A cover is needed for the encoder at the back of a servo motor, and it also carries the encoder's cable socket. It fits over an 83.96 mm spigot, 5 mm long with an O-ring, and is held by four M4 screws on a 102 mm circle from 30 degrees. Rearward from that joint the encoder is 48 mm across and ends at 29, and its wires need a slack loop beyond and above it. The socket's axis stands square to the shaft, 20.5 mm behind the joint; its flange is 40 mm square with M3 screws on a 31.75 mm square, over a 1.5 mm gasket, and its 26 mm tail with solder cups hangs 9 mm below the flange. Everything must stay within 60 mm of the joint and keep out coolant mist; fitters take the cover off to change the encoder, and 20,000 are made a year.

A cup with a raised pad on its side suits die casting, with one slide for the pad and its window, in A380. The die opens along the shaft, and a degree of draft outside lets the cover go.

The cup is 90 mm across and 41 long with a 3 mm end wall. That leaves 38 mm inside, so the wires have 9 mm behind the encoder. The flat pad stands 56 mm above the axis, which leaves 24 mm between the solder cups and the encoder for the wires' loop.

The window is cut in at its corners, which leaves four posts for the M3 threads. These are blind, so they need no seal. The window also stops short of the joint and leaves the 84 mm bore whole where the O-ring runs. That bore and the joint face are turned.

Four ears, 5 mm thick, keep the cover screws outside the seal.

The model, in CadQuery:

```python
"""Encoder cover."""

from math import radians, tan
import cadquery as cq

COVER_L = 41
STOCK = 0.5  # on the machined faces of die castings
DRAFT = 1
LEAD_IN = 0.5
CLEAR = {3: 3.4, 4: 4.5, 5: 5.5}
PITCH = {2: 0.4, 3: 0.5, 4: 0.7, 5: 0.8, 6: 1}
REGISTER_L = 6
SPIGOT_L = 5
COVER_D, COVER_WALL, COVER_REGISTER, COVER_EDGE = 90, 3, 84, 3
COVER_CIRCLE, EAR_R, EAR_T = 102, 5, 5
PAD_W, PAD_TOP = 42.5, 56
PAD_THREAD = 8
PAD_DRILL = 10
SOCKET_HOLES = 31.75
WINDOW_W = 35

SOCKET_SPOTS = [(sx * SOCKET_HOLES / 2, sz * SOCKET_HOLES / 2) for sx in (-1, 1) for sz in (-1, 1)]


def turned_piece(corners, plane="XZ"):
    """A round piece from its half section, turned about the plane's y axis."""
    return cq.Workplane(plane).polyline(corners).close().revolve(360, (0, 0, 0), (0, 1, 0))


def tapped_hole(d, thread, drill):
    """What tap and drill take out under y = 0."""
    core = (d - PITCH[d]) / 2
    return turned_piece([(0, 0), (d / 2, 0), (d / 2, -thread), (core, -thread), (core, -drill),
                         (0, -drill - core * tan(radians(20)))], "XY")


def window_outline(w, h, post_r):
    """The lead window under a socket, which passes between four screw posts."""
    post = SOCKET_HOLES / 2 - post_r
    inner = cq.selectors.BoxSelector((-post - 0.1, -post - 0.1, -1), (post + 0.1, post + 0.1, 1))
    return (
        cq.Sketch()
        .rect(w, 2 * post)
        .rect(2 * post, h)
        .clean()
        .vertices(inner)
        .fillet(min(post_r, h / 2 - post - 1.6))
        .reset()
        .vertices(">X or <X or >Y or <Y")
        .fillet(1.5)
        .reset()
    )


def cover_room():
    """The inside of the encoder cover."""
    mouth = COVER_REGISTER / 2 - STOCK
    room = turned_piece([(0, -STOCK), (mouth, -STOCK), (mouth - 1, COVER_L - COVER_WALL), (0, COVER_L - COVER_WALL)])
    return room.faces(">Z").edges().fillet(1.5)


def cover_window():
    """The way from the socket pad into the cover."""
    return (
        cq.Workplane("XZ", origin=(0, PAD_TOP + STOCK, COVER_L / 2))
        .placeSketch(window_outline(WINDOW_W, WINDOW_W - 1.5, 3))
        .extrude(24, taper=1.5)
        .cut(cq.Workplane("XY").circle(COVER_D / 2).extrude(REGISTER_L + 1))
    )


def encoder_cover_casting():
    shape = (
        cq.Sketch()
        .circle(COVER_D / 2)
        .push([(0, (PAD_TOP + 10) / 2)])
        .rect(PAD_W, PAD_TOP + 10)
        .reset()
        .clean()
        .vertices(cq.selectors.BoxSelector((-PAD_W, 10, -1), (PAD_W, PAD_TOP, 1)))
        .fillet(1)
        .reset()
    )
    body = (
        cq.Workplane("XY", origin=(0, 0, -STOCK))
        .placeSketch(shape)
        .extrude(COVER_L + STOCK, taper=DRAFT)
        .faces(">Z")
        .edges()
        .fillet(COVER_EDGE)
    )
    # four ears
    ears = (
        cq.Workplane("XY", origin=(0, 0, -STOCK))
        .polarArray(COVER_CIRCLE / 2 - 5, 30, 360, 4)
        .slot2D(10 + 2 * EAR_R, 2 * EAR_R)
        .extrude(EAR_T + STOCK, taper=2)
    )
    return body.union(ears).cut(cover_room()).cut(cover_window())


COVER_BORE = [(COVER_REGISTER / 2 + LEAD_IN, 0), (COVER_REGISTER / 2, 1), (COVER_REGISTER / 2, SPIGOT_L + 0.3),
              (COVER_REGISTER / 2 - 1, REGISTER_L)]

casting, socket_hole = encoder_cover_casting(), tapped_hole(3, PAD_THREAD, PAD_DRILL)

# the mounting face and the pad are machined to size
machined = (
    cq.Workplane("XY")
    .box(150, 150, COVER_L + 10, centered=(True, False, False))
    .translate((0, PAD_TOP - 150, 0))
)
ear_holes = (
    cq.Workplane("XY")
    .polarArray(COVER_CIRCLE / 2, 30, 360, 4)
    .circle(CLEAR[4] / 2)
    .extrude(EAR_T)
)
cover = (
    casting.intersect(machined)
    .cut(turned_piece([(0, 0), *COVER_BORE, (0, REGISTER_L)]))
    .cut(ear_holes)
)
for x, z in SOCKET_SPOTS:
    cover = cover.cut(socket_hole.translate((x, PAD_TOP, COVER_L / 2 + z)))

result = cover
```
